- Clamps the edge of an end panel to a corner post, and covers that edge. The two belong to the box that covers a farm robot's battery and electrics.
- Datum: the centre of the post, which is 20 x 20 mm and 90 mm high. x points to the box's side, y out of its end, z up.
- The panel's outer face is at y = 11.5, and its cut edge at x = 8.5.
- Panel and post have 5.5 mm holes along y, at x = 0 and z = ±22.
- Below, a frame rail's top is at z = -45. Above, another trim hangs down to z = 52.
- The post's side face, at x = 10, must not be pressed sideways.
- Fastenings may be reached from inside the box only. The corner is exposed to rain and to people's legs.
- 60 a year of this hand.

To clamp the panel and hide its cut edge, the trim needs a broad leg on the end and a short one round the side. One fold in 1.5 mm 5052 sheet gives both. The blank is laser-cut, and the piece is tumbled to take the sharpness off its edges, then coated white.

The broad leg is 23 mm wide and bears on the panel at y = 11.5, from x = -10.9 outward, so it presses the panel over its full width on the post. The short leg is 9 mm deep and wraps the corner. Its inner face is at x = 10.6, which leaves 0.6 mm to the post: the clamping force goes into the panel and not sideways.

The trim stands from z = -45 to 51.5, so it starts level with the rail's top and stays 0.5 mm below the upper trim.

Two 5 mm holes at z = ±22 hold flush clinch studs. They pass through panel and post to nuts inside the box.

The model, in OpenSCAD:

```openscad
// Corner trim.

$fn = 96;
eps = 0.01;

SHEET = 1.5;  // folded sheet and its inside radius
BEND = 1.5;
RAIL = 20;
DECK_TOP = 330;
BOX_H = 110;
BOX_TOP = DECK_TOP + BOX_H;
POST_L = BOX_H - RAIL;
POST_Z = DECK_TOP + POST_L / 2;
TRIM_DROP = 13;
TRIM_W = 23;
TRIM_WRAP = 9;
POST_STUDS = [-22, 22];
FOLD_PLAY = 0.6;

CORNER_TRIM_Z = [DECK_TOP - POST_Z, BOX_TOP - TRIM_DROP - 0.5 - POST_Z];

out = RAIL / 2 + FOLD_PLAY + SHEET;
front = RAIL / 2 + 2 * SHEET;

// Quarter arc about the centre of the bend, from angle a to angle b.
function bend(r, a, b) = let (c = BEND + SHEET, n = $fn / 4)
    [for (i = [0:n]) let (w = a + (b - a) * i / n)
        [out - c + r * cos(w), front - c + r * sin(w)]];

// Section of the folded sheet.
module folded() {
    polygon(concat(
        [[out, front - TRIM_WRAP]],
        bend(BEND + SHEET, 0, 90),
        [[out - TRIM_W, front], [out - TRIM_W, front - SHEET]],
        bend(BEND, 90, 0),
        [[out - SHEET, front - TRIM_WRAP]]
    ));
}

difference() {
    translate([0, 0, CORNER_TRIM_Z[0]])
        linear_extrude(CORNER_TRIM_Z[1] - CORNER_TRIM_Z[0])
            folded();
    for (z = POST_STUDS)
        translate([0, front + eps, z])
            rotate([90, 0, 0])
                cylinder(r = 2.5, h = SHEET + 2 * eps);
}
```
